One of three hanging points of a ceiling-mounted robot lies to the side of the roof member that must carry it. Taking the vertical M16 hanging bolt as datum, the member is a tube 57.15 mm wide whose centreline runs 96.4 mm away. It has two vertical sleeves of 13 mm bore, 76 mm apart, placed evenly about the bolt. This piece goes under the tube and brings the load across: 0.8 kN down at the bolt, with less than 0.05 mm of give. The bolt may stand 2 mm off in any direction and lean 2°. A seat ring Ø44 bears on the top round the bolt, and a shim Ø60 against the underside. 25 a year, indoors.

This is a short cantilever, and stiffness decides. A 22 mm thick steel bar sags about 0.02 mm under 0.8 kN at 96.4 mm. At the screw line the stress is near 11 MPa.

Two M12 screws come down through the sleeves into threads in the bar, so no nuts are needed below. The holes are threaded right through, 1.8 diameters deep.

The nose is 60 mm wide, to back the whole shim. From there the outline widens to 110 mm at the tube, which leaves metal outside the two threads. The tail runs on to 165 mm from the bolt.

The bolt's hole is Ø25. An offset of 2 mm and a 2° lean over 22 mm need about Ø21, so the bolt stays free, and the Ø44 seat still bears all round. S235 flat bar is milled in two set-ups, with R10 corners, and painted.

CAD program (CadQuery, mm):

```python
"""Hanger bar. Reaches out from under the roof tube, here called the carrier; the origin is the hanging bolt."""

import cadquery as cq

CARRIER_W = 57.15
CARRIER_GAP = 400
CARRIER_X = (CARRIER_GAP + CARRIER_W) / 2
HANGER_R = 325
SPACER_D = 60
HANGER_HOLE_D = 25
BAR_T, BAR_W, BAR_TAIL, BAR_R, BAR_BOLT_PITCH = 22, 110, 165, 10, 76
BAR_REACH = HANGER_R - CARRIER_X


def bar_outline():
    nose = SPACER_D / 2
    return [(-nose, -nose), (BAR_REACH - nose, -BAR_W / 2), (BAR_TAIL, -BAR_W / 2),
            (BAR_TAIL, BAR_W / 2), (BAR_REACH - nose, BAR_W / 2), (-nose, nose)]


bar = (
    cq.Workplane("XY")
    .polyline(bar_outline())
    .close()
    .extrude(BAR_T)
    .edges("|Z")
    .fillet(BAR_R)
    .faces(">Z")
    .workplane(origin=(0, 0, BAR_T))
    .hole(HANGER_HOLE_D)
    .pushPoints([(BAR_REACH, s * BAR_BOLT_PITCH / 2) for s in (-1, 1)])
    .hole(12)
)

result = bar
```
